This is the open base of a palm-sized quadcopter. Datum: body centre at floor level, y to the nose, z up; mm.

- Four arm hubs, 6.2 across, bore 3.7, z 16.4 to 20.7, turn on upright axes at (±18, ±25). They swing 93.5° toward midships, clicking at both ends into V notches 0.35 deep that face nose or tail, flanks 35° from the rim.
- Open arms stop by a heel at x ±19, y ±28.4 to ±29.3. Folded pods, 9.6 across, stop on the flanks from (±16, ±7.1).
- Deck underside: z 20.8.
- The battery enters from the tail: 19.6 wide, z 9.7 to 19.5, front at y 15. Its barb, 4 wide and 0.8 deep, catches at y −30.6.
- Connector flange: 8.2 wide, y 16.3 to 17.3, pushed forward with 15 N at z 14.5.
- Wi-Fi board: upright, 19 wide, 11.5 high, y 24 to 24.8, from z 8.
- Camera insert: 9.8 wide, through the nose from z 10 up; its flange, 12.4 wide, lies behind the wall at y 32.4 to 33.4.
- Canopy: its skirt arches up to z 24.9 between y −8 and 13. Screws from below hold it, 1.4 at (±6.5, 29.7) and 1.2 at (±7, −24.5); the 1.2 ones seat on the deck and are reached through the belly.
- Two motor leads from each arm, 0.5 thick, come in over the rim at y ±18.2 to ±20.8.
- Arm ends, 18 out, take 5 N sideways, 6.3 N upward.
- 200,000 a year.

The click must come from somewhere, and a separate spring for each hinge would mean 800,000 a year. I mould the hull in ABS and let it grow its own springs. Each is a finger 1.2 mm thick with a tooth 6.6 mm from the root. It bends 0.5 mm over the hub's rim, a strain of about 2%, so it needs a cycling test. The inner corner at its root is stretched at each click. Moulded with a radius of 0.1 mm, it would about double the strain there, to 4%, past the yield of ABS. So it has a radius of 0.6 mm, half the finger's thickness, which adds only about a fifth and makes 2.4%. That is still close to yield, so the cycling test must watch this corner. Seated, it stays 0.2 mm bent and holds the hub against two lands on a 3.5 mm post. A pilot hole in the post takes the screw that holds the deck.

The finger's end is also the open stop. There 5 N at 18 mm becomes 24 N at 3.8 mm, along the finger, its stiff direction.

The battery runs on two ribs, and its barb drops into a window in the belly. Two bulkheads hold the connector's flange, with buttresses running forward to take the 15 N. Walls are 1 mm. Two slides form the flank vents.

The model, in CadQuery:

```python
"""Hull."""

import math
import cadquery as cq

WALL, THIN = 1.0, 0.9  # walls; ribs and lips
DRAFT, RIB_DRAFT = 1.0, 0.6
GAP, LEAD = 0.1, 0.3  # between mouldings; lead-in chamfers
HINGE_X, HINGE_Y = 18, 25
BELLY = 6.2
SEAM = 20.8
LUG_Z, ARM_LOW, ARM_SEAM, ARM_TOP = 15.3, 16.4, 17.5, 20.7
HULL_TAIL = -32
HULL_NOSE = 34.6
WAIST = [(-8, 23.3), (-3, 24.9), (5, 24.9), (13, 22.5)]  # y, z of the arch in the skirt, where the pods fold in
FRONT_SCREW = (6.5, 29.7)
REAR_SCREW = (7, -24.5)
CLEAR_D = 1.6
WELL_D = 3.0
HULL_HALF, CHIN_Y = 11.2, 31
HULL_ROWS = [(HULL_TAIL, HULL_HALF, 8.2), (-19, HULL_HALF, BELLY), (13.2, HULL_HALF, BELLY), (15, 11.7, BELLY), (CHIN_Y, 11.1, BELLY), (33.3, 10.3, 6.8), (HULL_NOSE, 8.8, 7.8)]
BILGE_R = 1.6
VENTS, VENT_Y, VENT_PITCH, VENT_Z, VENT_SIZE, VENT_SLANT = 3, -6, 3, 19.9, (2.8, 0.9), 35
FLANK_SEAM_DROP, FLANK_SEAM = 6.8, (0.4, 0.15)  # the seam that repeats the canopy's arch lower down; its width and depth
AIR_ROWS, AIR_SIZE = ((21.4, (-7, -3, -1, 1, 3, 7)), (27.6, (-3, -1, 1, 3))), (5, 1)  # y and x of the slots in the belly, either side of the Wi-Fi board
POST_D = 3.5
POST_TOP = 21.1
HINGE_PILOT = 1.3
PAD, SHOULDER_X = 0.15, 10.8  # how far the shoulder's face stands off the flank; where the lugs begin
LOWER_LUG_R = 3.2
LOWER_GUSSET = 6.4
LUG_FLAT = 2.3
GUSSET_ANGLE = 58
RING_R, RING_BORE = 3.1, 3.7  # post and bore have the same draft
LAND_D = 1.1
LAND_ANGLES = (45, 135)
FINGER_Y, FINGER_T, FINGER_TIP, FINGER_Z = 3.15, 1.2, 1.0, (16.6, 20.6)  # detent spring, from the hinge's axis
NOTCH_DEPTH, TOOTH_SIDE, TOOTH_FLANK, TOOTH_BLUNT, TOOTH_RAMP = 0.35, 1.15, 35, 0.05, 1.0  # the flanks' length and angle, the flat tip, the lead-in on top
PRELOAD = 0.2
ROOT_R = 0.6  # in the corner between finger and shoulder, which is stretched at each click
CLIP_Y, CLIP_SLIT, LEAD_NOTCH, LEAD_SILL = (21, 22), 0.9, (18.2, 20.8), 19.8  # the clip that grips the motor's leads, and their way into the hull
RAIL_X, RAIL_TOP = 4.4, 9.6
CATCH_Y, CATCH_HALF = -30.7, 2.0
BULKHEAD_Y, BULKHEAD_TOP, BUTTRESS_X, BUTTRESS_TOE = 15.2, 16.5, 4.9, 22.8
WIFI_Y, WIFI_LOW, WIFI_SIZE, GUIDE_X, GUIDE_TOP = 24, 8, (19, 0.8, 11.5), 8.4, 15
INSERT_HALF = 5
INSERT_LOW = 10
PLUG_Z = 14.5
HEADER_SIZE = (6.2, 6, 4.8)
FLANK = (HULL_HALF - 1.5 * WALL, HULL_HALF + 2 * WALL)  # clear of the side wall, inside and outside
INSERT_BACK = HULL_NOSE - 2 * WALL - 2 * GAP


def slope(degrees):
    return math.tan(math.radians(degrees))


def both_sides(points):
    """A closed outline from its right half."""
    return [*points, *((-x, y) for x, y in reversed(points) if x)]


def ring(points):
    """A closed wire through points in space."""
    return cq.Wire.makePolygon([cq.Vector(*p) for p in points], close=True)


def ruled(wires):
    """A solid with straight flanks from wire to wire."""
    return cq.Workplane(obj=cq.Solid.makeLoft(wires, True))


def rise(points, z0, z1, draft=0.0):
    """An outline drawn at z0 and carried up or down to z1, narrowing by the draft."""
    prism = cq.Workplane("XY").polyline(points).close().extrude(abs(z1 - z0), taper=draft)
    if z1 < z0:
        prism = prism.mirror("XY")
    return prism.translate((0, 0, z0))


def rib(x0, x1, y0, y1, z0, z1, draft=0.0):
    x0, x1 = sorted((x0, x1))
    return rise([(x0, y0), (x1, y0), (x1, y1), (x0, y1)], z0, z1, draft)


def across(points, half):
    """A (y, z) outline carried from x = -half to half."""
    return cq.Workplane("YZ").polyline(points).close().extrude(half, both=True)


def turned(points, x=0.0, y=0.0):
    """An (r, z) outline turned about the upright through x, y."""
    return cq.Workplane("XZ", origin=(x, y, 0)).polyline(points).close().revolve(360, (0, 0, 0), (0, 1, 0))


def boss(x, y, d, z0, z1, draft=0.0, tip=0.0):
    """A round boss or pin, d across at z0, with a chamfer at z1."""
    r, way = d / 2 - abs(z1 - z0) * slope(draft), math.copysign(1, z1 - z0)
    return turned([(0, z0), (d / 2, z0), *([(r, z1 - way * tip), (r - tip, z1)] if tip else [(r, z1)]), (0, z1)], x, y)


def bore(x, y, d, z0, z1, lead=0.0, draft=0.0):
    """The tool for a hole, d across halfway from its mouth at z0 to z1."""
    way, flare = math.copysign(1, z1 - z0), abs(z1 - z0) / 2 * slope(draft)
    mouth = [(d / 2 + lead, z0), (d / 2 + flare, z0 + way * lead)] if lead else [(d / 2 + flare, z0)]
    return turned([(0, z0), *mouth, (d / 2 - flare, z1), (0, z1)], x, y)


def polar(r, degrees, x=0.0, y=0.0):
    return x + r * math.cos(math.radians(degrees)), y + r * math.sin(math.radians(degrees))


def lug(r, gusset, edge):
    """The front right hinge lug: round at the hinge, its gusset on the folding side, its other side at edge."""
    end = math.degrees(math.asin(edge / r))
    return (
        cq.Workplane("XY", origin=(0, 0, LUG_Z))
        .moveTo(*polar(r, -GUSSET_ANGLE, HINGE_X, HINGE_Y))
        .threePointArc(polar(r, (end - GUSSET_ANGLE) / 2, HINGE_X, HINGE_Y), polar(r, end, HINGE_X, HINGE_Y))
        .lineTo(SHOULDER_X, HINGE_Y + edge)
        .lineTo(SHOULDER_X, HINGE_Y - gusset)
        .close()
        .extrude(ARM_LOW - LUG_Z, taper=DRAFT)
    )


def hull_body(inset):
    """The hull's skin, or a surface that far inside it, which runs out through the open tail."""
    rows = [(HULL_TAIL - 4, *HULL_ROWS[0][1:])] * bool(inset) + HULL_ROWS
    sections = []
    for y, half, belly in rows:
        nose = max(0, (y - CHIN_Y) / (HULL_NOSE - CHIN_Y))
        half, belly, lean = half - inset * (1 - 0.4 * (nose == 1)), belly + inset, slope(DRAFT) * (nose > 0)
        plane = cq.Plane((0, y - inset * nose - lean * SEAM, 0), (1, 0, 0), (0, -1, lean))
        points = both_sides([(half + (26 - SEAM) * slope(DRAFT), 26), (half - (SEAM - belly) * slope(DRAFT), belly)])
        section = cq.Wire.makePolygon([plane.toWorldCoords(p) for p in points], close=True)
        bilges = [v for v in section.Vertices() if v.Center().z < SEAM]
        sections.append(section.fillet2D(BILGE_R - inset, bilges))
    return ruled(sections)


def over_hull():
    """All that lies above the hull's rim and its two cheeks."""
    cheek = [(y, z - GAP) for y, z in WAIST]
    return across([(-60, SEAM), (cheek[0][0] - GAP, SEAM), *cheek, (cheek[-1][0] + GAP, SEAM), (60, SEAM), (60, 50), (-60, 50)], 50)


def flank_x(y):
    """The hull's half width at its rim."""
    (y0, x0, _), (y1, x1, _) = next(pair for pair in zip(HULL_ROWS, HULL_ROWS[1:]) if y <= pair[1][0])
    return x0 + (x1 - x0) * (y - y0) / (y1 - y0)


def pad_x(y):
    """The face of a shoulder."""
    return flank_x(y) + PAD


def v_outline(degrees, depth, x, y, blunt):
    """The V of the detent, pointing at the hinge's axis from that direction."""
    tip = polar(RING_R - depth, degrees, x, y)
    near = blunt / math.sin(math.radians(TOOTH_FLANK))
    left, right = ([polar(far, degrees + side * (90 - TOOTH_FLANK), *tip) for far in (near, TOOTH_SIDE)] for side in (1, -1))
    return [*left, *reversed(right)]


def root_outline(x, y, z):
    """Plan of the radius between the shoulder's face at x and the finger's at y; it sinks 0.005 into both."""
    x, y = x - 0.005, y + 0.005
    return (
        cq.Workplane("XY", origin=(0, 0, z))
        .moveTo(x, y - ROOT_R)
        .threePointArc(polar(ROOT_R, 135, x + ROOT_R, y - ROOT_R), (x + ROOT_R, y))
        .lineTo(x - LEAD, y + LEAD)
        .close()
        .val()
    )


def shoulder(end):
    """Lower lug, post, detent finger and lead clip, built at the front right. end: 1 for the nose, -1 for the tail."""
    finger, middle, tooth_tip = HINGE_Y + FINGER_Y, sum(FINGER_Z) / 2, HINGE_Y + RING_R - NOTCH_DEPTH - PRELOAD
    tooth = rise(v_outline(90, NOTCH_DEPTH + PRELOAD, HINGE_X, HINGE_Y, TOOTH_BLUNT), ARM_SEAM + GAP, FINGER_Z[1])
    tooth = tooth.cut(across([(tooth_tip, FINGER_Z[1] - TOOTH_RAMP), (finger, FINGER_Z[1]), (tooth_tip, FINGER_Z[1])], 2 * HINGE_X))

    part = lug(LOWER_LUG_R, LOWER_GUSSET, LUG_FLAT)
    for ends, widest in (((-LOWER_GUSSET, LUG_FLAT + GAP), LUG_Z + GAP), ((LUG_FLAT + GAP, FINGER_Y + FINGER_T), middle)):
        faces = [(HINGE_Y + y, pad_x(end * (HINGE_Y + y))) for y in ends]
        part = part.union(ruled([
            ring([(SHOULDER_X, y, LUG_Z), (x - GAP, y, LUG_Z), (x, y, widest), (x - GAP, y, SEAM), (SHOULDER_X, y, SEAM)])
            for y, x in faces
        ]))
    for z in FINGER_Z:
        part = part.union(rib(SHOULDER_X, HINGE_X + FINGER_TIP, finger, finger + FINGER_T, middle, z, RIB_DRAFT))
    # The radius at the finger's root leans with the drafts of shoulder and finger
    part = part.union(ruled([
        root_outline(pad_x(end * (finger - ROOT_R)) - GAP * (z - middle) / (far - middle), finger + abs(z - middle) * slope(RIB_DRAFT), z)
        for z, far in ((FINGER_Z[0], LUG_Z), (middle, SEAM), (FINGER_Z[1], SEAM))
    ]))
    part = part.union(tooth)
    part = part.union(boss(HINGE_X, HINGE_Y, POST_D, ARM_LOW, POST_TOP, RIB_DRAFT, LEAD))
    for angle in LAND_ANGLES:
        part = part.union(boss(*polar((RING_BORE - LAND_D) / 2, angle, HINGE_X, HINGE_Y), LAND_D, ARM_LOW, ARM_TOP, RIB_DRAFT, LEAD))
    part = part.cut(bore(HINGE_X, HINGE_Y, HINGE_PILOT, POST_TOP, ARM_LOW, LEAD, RIB_DRAFT))
    # The clip: a jaw on a block, which squeezes the pair of leads 0.1 against the shoulder
    jaw = pad_x(end * CLIP_Y[1]) - GAP + CLIP_SLIT
    part = part.union(rib(SHOULDER_X, jaw + THIN, *CLIP_Y, ARM_LOW, LEAD_SILL, RIB_DRAFT))
    tip = [(jaw, LEAD_SILL), (jaw + THIN - GAP, LEAD_SILL), (jaw + THIN - GAP, ARM_TOP), (jaw + LEAD, ARM_TOP), (jaw, ARM_TOP - LEAD)]
    part = part.union(
        cq.Workplane("XZ", origin=(0, CLIP_Y[1] - GAP / 2, 0)).polyline(tip).close().extrude(CLIP_Y[1] - CLIP_Y[0] - GAP)
    )
    return part if end > 0 else part.mirror("XZ")


def vents(x0, x1):
    """The slanted slots in a flank, as bars from x0 to x1."""
    return (
        cq.Workplane("YZ", origin=(x0, 0, 0))
        .pushPoints([(VENT_Y + k * VENT_PITCH, VENT_Z) for k in range(VENTS)])
        .slot2D(*VENT_SIZE, VENT_SLANT)
        .extrude(x1 - x0)
    )


def flank_seam():
    """The groove in the right flank, which leans with its draft."""
    wide, deep = FLANK_SEAM
    arch = [(y, z - FLANK_SEAM_DROP - SEAM + side * wide / 2) for side, points in ((1, WAIST), (-1, WAIST[::-1])) for y, z in points]
    plane = cq.Plane((HULL_HALF - deep, 0, SEAM), (0, 1, 0), (1, 0, -slope(DRAFT)))
    face = cq.Face.makeFromWires(cq.Wire.makePolygon([plane.toWorldCoords(p) for p in arch], close=True))
    return cq.Workplane(obj=cq.Solid.extrudeLinear(face, cq.Vector(2 * deep, 0, 0)))


floor, header_half, backing = BELLY + WALL / 2, HEADER_SIZE[0] / 2 + GAP, BULKHEAD_Y + 2 * WALL + 2 * GAP
inside = rib(-RAIL_X, RAIL_X, HULL_TAIL, CATCH_Y, floor, RAIL_TOP)
for side in (1, -1):
    inside = inside.union(rib(side * (RAIL_X - THIN / 2), side * (RAIL_X + THIN / 2), HULL_TAIL + 0.5, BULKHEAD_Y + 0.5, floor, RAIL_TOP))
    # The Wi-Fi board stands clear of the belly, and touches only with its cool ends
    for y in (WIFI_Y - GAP - WALL, WIFI_Y + WIFI_SIZE[1] + GAP):
        inside = inside.union(rib(side * GUIDE_X, side * (HULL_HALF + WALL), y, y + WALL, floor, GUIDE_TOP, RIB_DRAFT))
    for x, top in ((GUIDE_X + GAP, WIFI_LOW), (WIFI_SIZE[0] / 2 + GAP, WIFI_LOW + 2 * WALL)):
        inside = inside.union(rib(side * x, side * (HULL_HALF + WALL), WIFI_Y - WALL / 2, WIFI_Y + WIFI_SIZE[1] + WALL / 2, floor, top, RIB_DRAFT))
    inside = inside.union(boss(side * FRONT_SCREW[0], FRONT_SCREW[1], WELL_D + 2 * WALL + 0.2, floor, SEAM, RIB_DRAFT))  # also backs the nose insert
# The header's flange stands between two bulkheads; buttresses tie them together and take the push of the plug
for y in (BULKHEAD_Y, backing):
    inside = inside.union(rib(-HULL_HALF - WALL, HULL_HALF + WALL, y, y + WALL, floor, BULKHEAD_TOP, RIB_DRAFT))
for side in (1, -1):
    inside = inside.union(ruled([
        ring([(side * BUTTRESS_X + k * half, y, z) for k, y in ((-1, BULKHEAD_Y + WALL / 2), (1, BULKHEAD_Y + WALL / 2), (1, toe), (-1, toe))])
        for half, toe, z in ((WALL / 2 + GAP / 2, BUTTRESS_TOE, floor), (THIN / 2, backing + WALL, BULKHEAD_TOP))
    ]))
inside = (
    inside
    .cut(rib(-header_half - 0.1, header_half + 0.1, BULKHEAD_Y - 1, BULKHEAD_Y + 5, SEAM, PLUG_Z - HEADER_SIZE[2] / 2 - GAP, RIB_DRAFT))
    .cut(rib(-header_half - LEAD, header_half + LEAD, BULKHEAD_Y - 1, BULKHEAD_Y + 5, BULKHEAD_TOP, BULKHEAD_TOP - WALL, 20))
    .intersect(hull_body(WALL / 2))
)

hull = hull_body(0).cut(hull_body(WALL)).cut(over_hull()).union(inside)
for end in (1, -1):
    right = shoulder(end)
    hull = hull.union(right).union(right.mirror("YZ"))
for end in (1, -1):  # the leads bend round the notch's slanted cheek
    inner, outer = flank_x(end * LEAD_NOTCH[1]) - WALL - GAP, flank_x(end * LEAD_NOTCH[1]) + LEAD
    notch = rise(
        [(inner, LEAD_NOTCH[0]), (outer + LEAD, LEAD_NOTCH[0]), (outer + LEAD, LEAD_NOTCH[1]), (outer - LEAD, LEAD_NOTCH[1]), (inner + WALL / 2, LEAD_NOTCH[1] - 0.8), (inner, LEAD_NOTCH[1] - 1)],
        SEAM, LEAD_SILL, DRAFT,
    )
    if end < 0:
        notch = notch.mirror("XZ")
    hull = hull.cut(notch).cut(notch.mirror("YZ"))
hull = hull.cut(vents(*FLANK)).cut(vents(-FLANK[1], -FLANK[0]))
hull = hull.cut(flank_seam()).cut(flank_seam().mirror("YZ"))
for side in (1, -1):
    hull = (
        hull
        .cut(boss(side * FRONT_SCREW[0], FRONT_SCREW[1], WELL_D, SEAM - WALL, BELLY - 1, -RIB_DRAFT))
        .cut(bore(side * FRONT_SCREW[0], FRONT_SCREW[1], CLEAR_D, SEAM - WALL, SEAM))
        .cut(bore(side * REAR_SCREW[0], REAR_SCREW[1], WELL_D + 0.2, BELLY, RAIL_TOP))
    )
hull = hull.cut(rib(-CATCH_HALF - 0.3, CATCH_HALF + 0.3, CATCH_Y, CATCH_Y + 3, BELLY, RAIL_TOP))
hull = hull.cut(rib(-INSERT_HALF - 0.2, INSERT_HALF + 0.2, INSERT_BACK + 0.3, 40, SEAM + 1, INSERT_LOW, RIB_DRAFT))
# air comes in here, rises past the Wi-Fi board and through the deck, and leaves by the canopy's grille and skirt
hull = hull.cut(
    cq.Workplane("XY", origin=(0, 0, BELLY))
    .pushPoints([(x, y) for y, row in AIR_ROWS for x in row])
    .slot2D(*AIR_SIZE, 90)
    .extrude(WALL)
)

result = hull
```
